The drive belt of a sliding carriage is cut to length, and each end must be held under the carriage without slipping. The datum is the belt's land, the surface between its teeth; the teeth point down.

- Belt: round teeth, 3 mm pitch, 1.15 high, 20 wide. It pulls with up to 220 N.
- A flat keel, 20.2 wide, stands 0.1 mm above the belt's back.
- A yoke straddles the keel and pulls this part along. Its two legs are 14 long, 20.4 apart inside and 30 outside, and end 1.3 below the datum. Through each leg runs a 3.2 hole, 12.6 from the centre. The M3 screws reach 6.7 below the datum.
- The part travels in a channel 31 wide, with its floor 8.7 below the datum.
- 800 a year.

Teeth hold a belt better than squeezing does, so this block repeats the belt's form: eight round grooves, 3 mm apart. At 220 N each tooth carries about 27 N over 20 mm of width. The keel above leaves the belt only 0.1 mm to lift, against teeth 1.15 high.

The grooves run straight across, so the block is a 30 mm slice of stock toothed profile in 6063, 25 long and 7 thick. It keeps 0.5 mm from each wall of the channel and 1.7 mm from its floor.

One milling set-up cuts a step 1.3 deep along each side for the yoke's legs. They stand on metal there, so the screws can be tightened hard without squeezing the belt. The M3 threads run through the 5.7 mm below the steps, and the screws use 5.4 of it.

CAD program (FreeCAD, mm):

```python
"""Belt clamp. Its teeth hold the belt's end by their form; the yoke's legs stand on the steps at its sides."""

import FreeCAD as App
import Part
from FreeCAD import Vector

PITCH = 3
BELT_W = 20
GROOVE_R = 1.2
CLAMP_TEETH = 8
CLAMP_W = 30
CLAMP_T = 7
CLAMP_STEP = 1.3
CLAMP_SCREW_Y = 12.6
YOKE_GAP = BELT_W + 0.4
YOKE_PLAY = 0.1
SIDES = (-1, 1)

KEEL_W = YOKE_GAP - 2 * YOKE_PLAY  # the yokes straddle the keel


def clamp_body():
    """Heights are counted from the belt's land."""
    length = CLAMP_TEETH * PITCH + 1
    body = Part.makeBox(length, CLAMP_W, CLAMP_T, Vector(-length / 2, -CLAMP_W / 2, -CLAMP_T))
    long_edges = [e for e in body.Edges if e.BoundBox.YLength > CLAMP_W / 2]
    body = body.makeFillet(0.4, long_edges)
    grooves = []
    for i in range(CLAMP_TEETH):
        x = (i - (CLAMP_TEETH - 1) / 2) * PITCH
        grooves.append(Part.makeCylinder(GROOVE_R, CLAMP_W + 2, Vector(x, -CLAMP_W / 2 - 1, 0), Vector(0, 1, 0)))
    return body.cut(grooves)


clamp = clamp_body()
for s in SIDES:
    y = min(s * KEEL_W / 2, s * CLAMP_W)
    step = Part.makeBox(
        2 * CLAMP_TEETH * PITCH,
        CLAMP_W - KEEL_W / 2,
        CLAMP_STEP + 1,
        Vector(-CLAMP_TEETH * PITCH, y, -CLAMP_STEP),
    )
    clamp = clamp.cut(step)
for s in SIDES:
    hole = Part.makeCylinder(3 / 2, CLAMP_T + 2, Vector(0, s * CLAMP_SCREW_Y, -CLAMP_T - 1))
    clamp = clamp.cut(hole)

result = clamp.removeSplitter()
Part.show(result)
```
